- Job: keep a flanged ball bearing from sliding out of the 2.5 mm leg plate it is pressed in. The plate takes all radial load.
- Datum: the bearing's axis and the plate's inner face.
- Bearing: 19 mm outside; its flange, 21 mm across and 1 mm thick, lies on that face. The outer ring's end face starts at 17.2 mm diameter.
- A 12.5 mm spacer ring turns with the shaft through the middle.
- The plate has three 3.4 mm holes on a 33 mm circle.
- Room: a fixed bearing starts 10.5 mm from the plate's face, near the axis; a wall stands 12 mm from it further out. A fixed spacer block's edge is 22.5 mm from the axis.
- Push along the axis: up to 100 N.
- Eight a year, for dry indoor use.

Only the bearing's flange has to be held, so a print will do: 100 N over the ring between 17.5 and 21 mm is about 1 MPa. I print it solid in PETG.

A recess 21.3 mm wide and 1 mm deep takes the flange. Behind it the bore is 17.5 mm, so the holder touches only the outer ring and clears the turning spacer by 2.5 mm all round.

PETG would creep under bolt preload and let the bolts go slack. The three holes are therefore 5.2 mm, for metal sleeves of the holder's full 8 mm height, which carry the preload straight to the plate. The sleeves are 5 mm outside and must be glued into the holder, as an M3 button head, 5.7 mm across, laps the print by only 0.25 mm. Over the three sleeves 100 N makes about 0.3 MPa in the glue.

The body is 38.6 mm across. Small lugs at the bolts reach 20.7 mm from the axis, 1.8 mm inside the spacer block's edge. A 6 mm deep groove between flange seat and rim saves plastic and leaves a 2 mm floor.

CAD program (CadQuery, mm):

```python
"""Bearing holder. Keeps the link bearing's flange on the plate.

The bearing's axis is z. The plate's inner face lies on z = 8, and z = 0 is the holder's far face, under the bolt heads.
"""

import cadquery as cq

BEARINGS = {"6800": (10, 19, 5, 12.9), "686": (6, 13, 5, 8.2)}  # bore, outside, width, inner ring
FLANGE = 1  # of flanged bearings: thickness, and height over the outer ring
HOLDER_D, HOLDER_LUG, HOLDER_T, HOLDER_PCD, HOLDER_BORE, HOLDER_SLEEVE_D = 41, 1.2, 8, 33, 17.5, 5
SLEEVE_PLAY = 0.2

BIG = BEARINGS["6800"]

wall, flange = 1.8, BIG[1] + 2 * FLANGE + 0.3

groove = (
    cq.Workplane("XY", origin=(0, 0, 2))
    .circle(HOLDER_D / 2 - HOLDER_LUG - wall)
    .circle(flange / 2 + wall)
    .extrude(HOLDER_T - 2)
)
lugs = (
    cq.Workplane("XY")
    .polarArray(HOLDER_PCD / 2, 90, 360, 3)
    .circle((HOLDER_D - HOLDER_PCD + 0.4) / 2)
    .extrude(HOLDER_T)
)

result = (
    cq.Workplane("XY")
    .circle(HOLDER_D / 2 - HOLDER_LUG)
    .extrude(HOLDER_T)
    .cut(groove)
    .union(lugs)
    .copyWorkplane(cq.Workplane("XY", origin=(0, 0, HOLDER_T)))
    .pushPoints([(0, 0)])
    .cboreHole(HOLDER_BORE, flange, FLANGE)
    .polarArray(HOLDER_PCD / 2, 90, 360, 3)
    .hole(HOLDER_SLEEVE_D + SLEEVE_PLAY)
)
```
